- Pushes a swinging wheel arm down onto its stop, in a small indoor robot.
- Datum: the arm's pivot axis and the floor of a round well in the hull; x toward the wheel, z up.
- Well: 8.1 mm across, 3.0 deep. A post stands in it, 5.7 mm thick at the floor, 5.3 at the mouth.
- Fixed end: a slot over the post, running 3.8 mm toward x, with its upper face 3.9 mm above the axis, as deep as the well.
- Moving end: a round lug on the arm, 3.1 mm across, 9.5 mm from the axis. It rests 17 degrees under level and swings up 28 degrees. The spring presses on it from above. It spans the well's whole depth.
- Way for the moving end: the well opens toward the lug, equally deep and out to 11 mm from the axis, with room for a leg over the whole swing. A sill along its lower edge holds the leg up until the arm is on.
- Torque: at least 10 N mm at rest, at most 35 N mm fully swung.
- Wells on the robot's other side are mirror images; one spring for both is wanted.
- 400,000 a year.

A torsion spring fits this room: it winds round the post and needs only two straight legs. Spring steel wire of 0.7 mm, coiled to 7.9 mm outside with about 2.5 turns, gives 0.69 N mm a degree. With 16 degrees of effective preload that is 11 N mm at rest, and 30 N mm after the full 28 degrees. Bending stress in the wire is then about 1,000 MPa, which hard-drawn spring wire of this size bears.

The coils lie almost touching, so the coil is 2.6 mm long in a well of 3.0; the legs run on at its slant and take up the rest. It tightens as the arm rises, but its inside stays above 6 mm and clears the post.

The short leg, 3.4 mm, bears under the slot's upper face. The long one, 9 mm, reaches past the lug, which it touches 7.7 mm along. Both legs are plain and straight, so the spring can be turned over for the mirrored wells and one winding direction serves all.

The part is drawn as wound, free of load. Wound with its long leg just touching the resting lug, it would give no torque at rest, where 10 N mm is needed. So the free shape has the long leg 18 degrees lower, which leaves the two legs parallel within half a degree; play takes up 2 of the 18. Fitting winds the coil up by the other 16 and narrows it from 7.9 mm outside to 7.8. Wound to 7.8, it would sit looser in the well and lose more of the preload to play.

The part in CadQuery (millimetres):

```python
"""Arm spring, drawn as wound, free of load.

Round z, the pivot's axis, from the short leg at z = 0 to the long one; x points toward the wheel and y up.
"""

import math
import cadquery as cq

ARM_DROOP = 17
LUG_R = 9.5
LUG_D = 3.2
COIL_D = 7.8  # fitted, with the arm at rest
COIL_GAP = 0.03
SHORT_LEG = 3.4
LONG_LEG = 9
SPRING_WIRE = 0.7
SPRING_TURNS = 2
SPRING_ANCHOR = 90
SPRING_PRELOAD = 18  # degrees by which the free long leg lies lower than the fitted one
LEG_ANGLE = math.degrees(math.asin((COIL_D + LUG_D) / 2 / LUG_R)) - ARM_DROOP  # of the fitted long leg, above level
COIL_R, COIL_PITCH, COIL_WIND = (COIL_D - SPRING_WIRE) / 2, SPRING_WIRE + COIL_GAP, 360 * SPRING_TURNS + (LEG_ANGLE - 90 - SPRING_ANCHOR) % 360
COIL_RISE = COIL_PITCH * COIL_WIND / 360
LOOSENING = COIL_WIND / (COIL_WIND - SPRING_PRELOAD)  # the same wire makes fewer turns when free, so they are wider

coil = cq.Wire.makeHelix(COIL_PITCH * LOOSENING, COIL_RISE, COIL_R * LOOSENING).rotate(
    cq.Vector(0, 0, 0), cq.Vector(0, 0, 1), SPRING_ANCHOR
)
start, end = coil.positionAt(0), coil.positionAt(1)
start_dir, end_dir = coil.tangentAt(0), coil.tangentAt(1)


def wire_section(origin, normal):
    return cq.Workplane(cq.Plane(origin=origin, normal=normal)).circle(SPRING_WIRE / 2)


short_leg = wire_section(start, start_dir * -1).extrude(SHORT_LEG)
long_leg = wire_section(end, end_dir).extrude(LONG_LEG)
spring = (
    wire_section(start, start_dir)
    .sweep(cq.Workplane(obj=coil), isFrenet=True)
    .union(short_leg)
    .union(long_leg)
)

result = spring
```
